- The fast wheel of a small gearbox, and it should run quietly. It is fixed for good on a steel pinion's knurled hub, 5 mm in diameter and 5 mm long.
- Datum: the root of that hub, where the pinion's teeth end; depths run along the hub.
- Driving pinion: 10 teeth, module 0.6, 20°, shift +0.4, from 4.3 to 9.9 mm, axis 14.41 mm away. Ratio 37:10.
- A neighbouring gear, 14.8 mm across on an axis 15.56 mm away, ends at 4.0 mm; both gears can float by 0.2 mm.
- A fixed boss, 7.5 mm across at its foot, comes up inside from the box floor at 10.3 mm to 5.5 mm. A 6 mm shim on it bears on the steel hub's end.
- A second fixed boss stands on the same floor, on the neighbouring gear's axis. It is 6.8 mm across at its foot and comes up to 4.5 mm.
- Stall torque 0.52 N·m both ways, 5 s at a time; grease, 60 °C.
- Yearly need: 50,000.

A stall puts 0.52 N·m / 11.1 mm = 47 N on the teeth. Over a 5 mm face I estimate 54 MPa at the roots, and glass-filled nylon bears about 85 MPa at 60 °C. So plastic will do, and it is quieter than steel on steel. It is moulded straight onto the knurl, which saves a joint.

The rim has to lie level with the boss, and the hub in front of it, so the wheel is a bell. A 9 mm hub rises along a cone to a 2 mm web, and the rim reaches back from there, from 4.6 to 9.6 mm. That leaves 0.6 mm to the neighbouring gear and 0.7 mm to the floor. The tooth tips pass the neighbouring gear's boss by 15.56 - 11.7 - 3.4 = 0.46 mm. The hollow back is 16.6 mm wide at its mouth and clears the boss.

Hub, web and rim are all about 2 mm thick, so they shrink evenly. The plastic stops 0.3 mm short of the hub's end and leaves the thrust to the steel.

The part in CadQuery (millimetres):

```python
"""First wheel. z = 0 lies on the ends of the pinion's teeth. A cold stall puts 54 MPa on the roots, of the 85 that glass-filled nylon bears at 60 C."""

import math
import cadquery as cq


def polar(radius, angle, centre=(0, 0)):
    return centre[0] + radius * math.cos(math.radians(angle)), centre[1] + radius * math.sin(math.radians(angle))


def slope(angle):
    return math.tan(math.radians(angle))


MODULE_1 = 0.6
WHEEL_1 = 37
PRESSURE_ANGLE = 20
BACKLASH = 0.07  # taken off each steel tooth, in modules
DRAFT_SHORT = 3
PAD_Z = 3.7
SHIM_T, END_PLAY, WHEEL_GAP = 0.3, 0.2, 0.7  # end play on each side; a thicker or thinner shim sets it
WHEEL_1_W, WHEEL_2_W, WHEEL_3_W = 5, 4, 5
CLUSTER_Z = PAD_Z + SHIM_T + END_PLAY
SECOND_L = WHEEL_2_W + WHEEL_GAP + WHEEL_3_W
WHEEL_1_Z = CLUSTER_Z + SECOND_L + 0.6
FIRST_TEETH_L = 5.7
FIRST_HUB_D, FIRST_HUB_L, FIRST_HUB_PROUD = 5, 5, 0.3  # knurled, under the moulded wheel; its end is the thrust face
WHEEL_1_WEB, WHEEL_1_HUB_D, WHEEL_1_RIM_D, WHEEL_1_CONE = 2, 9, 16.6, 2.2  # a bell over the housing's boss, which holds 6 mm of the pin that the steel pinion turns on


def section(*points, radius):
    """Half section (radius, z) of a round piece, to be revolved about z; radius rounds its corners."""
    sketch = cq.Sketch().polygon([*points, points[0]])
    for (x, z), r in zip(points, radius):
        if r:
            sketch = sketch.reset().vertices(cq.selectors.NearestToPointSelector((x, z, 0))).fillet(r)
    return sketch.reset()


def tip_diameter(module, teeth, shift):
    return module * (teeth + 2 + 2 * shift)


def gear(module, teeth, shift, thinning=BACKLASH):
    """Outline of an involute spur gear with a tooth on +x."""
    pressure = math.radians(PRESSURE_ANGLE)
    base, tip = module * teeth / 2 * math.cos(pressure), tip_diameter(module, teeth, shift) / 2
    root, round_root = tip - 2.25 * module, 0.3 * module

    def half_tooth(radius):
        roll = math.acos(min(base / radius, 1))
        thick = (math.pi / 2 + 2 * shift * math.tan(pressure) - thinning) / teeth
        return math.degrees(thick + math.tan(pressure) - pressure - math.tan(roll) + roll)

    radii = [root + round_root + (tip - root - round_root) * k / 6 for k in range(7)]
    foot, spread = half_tooth(radii[0]), math.degrees(round_root / root)
    outline = cq.Workplane("XY").moveTo(*polar(root, -foot - spread))
    for k in range(teeth):
        middle = 360 * k / teeth
        rise = [polar(r, middle - half_tooth(r)) for r in radii]
        fall = [polar(r, middle + half_tooth(r)) for r in reversed(radii)]
        hollows = [polar(root + 0.3 * round_root, middle + side * (foot + 0.3 * spread)) for side in (-1, 1)]
        outline = (
            outline.threePointArc(hollows[0], rise[0])
            .spline(rise[1:], includeCurrent=True)
            .threePointArc(polar(tip, middle), fall[0])
            .spline(fall[1:], includeCurrent=True)
            .threePointArc(hollows[1], polar(root, middle + foot + spread))
            .threePointArc(polar(root, middle + 180 / teeth), polar(root, middle + 360 / teeth - foot - spread))
        )
    return outline.close()


hub, rim, lean = WHEEL_1_HUB_D / 2, WHEEL_1_RIM_D / 2, slope(DRAFT_SHORT)
front, floor = WHEEL_1_Z - CLUSTER_Z - FIRST_TEETH_L, FIRST_HUB_L - FIRST_HUB_PROUD
web, back, neck = front + WHEEL_1_WEB, front + WHEEL_1_W, front - WHEEL_1_CONE

boss = (
    cq.Workplane("XZ")
    .placeSketch(section((0, 0), (hub - neck * lean, 0), (hub, neck), (hub + WHEEL_1_CONE, front), (0, front), radius=[0, 0.3, 1, 0, 0]))
    .revolve(360, (0, 0), (0, 1))
)
bell = (
    cq.Workplane("XZ")
    .placeSketch(section((0, floor), (hub, floor), (hub + web - floor, web), (rim - (back - web) * lean, web), (rim, back), (0, back), radius=[0, 0.5, 1, 0.6, 0, 0]))
    .revolve(360, (0, 0), (0, 1))
)
wheel = (
    gear(MODULE_1, WHEEL_1, 0, thinning=0)
    .extrude(WHEEL_1_W)
    .translate((0, 0, front))
    .union(boss)
    .cut(bell)
    .cut(cq.Workplane("XY").circle(FIRST_HUB_D / 2).extrude(FIRST_HUB_L))
)

result = wheel
```
